- Short horizontal link between an upright post and the sloping rear leg of a robot's stand.
- Datum: the post's flat back face, 25 mm wide. The link stands square on it.
- The rear leg is 25 mm square steel tube with a 3 mm wall. It runs down and away from the post, 13 degrees off vertical. Its axis meets the link's axis 70.6 mm behind the datum.
- The leg's upper end is cut to suit the joint.
- Push and pull: up to 90 N along the link, and with it up to 390 N up or down where the two axes meet, because the leg leans so little. Both reverse with every swing.
- Indoors, in a dry room. Two needed a year.

The 90 N along the link hardly load it: 260 mm² of steel sees 0.35 MPa. The leg's 90 / tan 13° = 390 N up or down count for more. On a lever of 70.6 mm they bend the link with 27.5 N m at the post, and with the tube's section modulus of 1700 mm³ that makes 16 MPa. S235 yields at 235 MPa, so this is still little. What matters is a clean joint to the leg, so I use the leg's own section, 25 x 25 x 3 mm S235 tube, saw it and weld it at both ends.

One end is square and sits flat on the post. The other is mitred at half the bend, (90 - 13) / 2 = 38.5 degrees off square. Two equal tubes cut at that angle meet edge to edge, wall on wall, and close each other's ends without a cap. A butt joint would leave one tube open and need a plate. The length along the axis is 70.6 mm, with the long side on top.

The model, in FreeCAD:

```python
"""Stub, drawn standing on its square end: the post's back face is z = 0, +z runs back to the leg, and +x is up on the stand."""

import math
import FreeCAD as App
import Part
from FreeCAD import Vector

BASE_T = 6
PAD_H = 12
TUBE, TUBE_R = 25, 2
TUBE_WALL = 3
POST_FACE = 10
STUB_H, REAR_FOOT, REAR_LEAN = 676, 246, 13
DECK = PAD_H + BASE_T
REAR_Y = REAR_FOOT + TUBE / 2 / math.cos(math.radians(REAR_LEAN))
STUB_Z = DECK + STUB_H - TUBE / 2
REAR_L = (STUB_Z - DECK) / math.cos(math.radians(REAR_LEAN))
STUB_L = REAR_Y - REAR_L * math.sin(math.radians(REAR_LEAN)) - POST_FACE - TUBE
KNEE_MITRE = (90 - REAR_LEAN) / 2


def tube(length):
    outer = Part.makeBox(TUBE, TUBE, length, Vector(-TUBE / 2, -TUBE / 2, 0))
    corners = [e for e in outer.Edges if abs(e.CenterOfMass.z - length / 2) < 1e-6]
    outer = outer.makeFillet(TUBE_R, corners)
    bore = TUBE - 2 * TUBE_WALL
    return outer.cut(Part.makeBox(bore, bore, length, Vector(-bore / 2, -bore / 2, 0)))


def mitre(shape, z, angle):
    """Saws a tube off at z; the cut rises toward +x by the angle."""
    size = 4 * TUBE
    waste = Part.makeBox(size, size, size, Vector(-size / 2, -size / 2, 0))
    waste.Placement = App.Placement(Vector(0, 0, z), App.Rotation(Vector(0, 1, 0), -angle)) * waste.Placement
    return shape.cut(waste)


stub = mitre(tube(STUB_L + TUBE), STUB_L, KNEE_MITRE)

result = stub
Part.show(result)
```
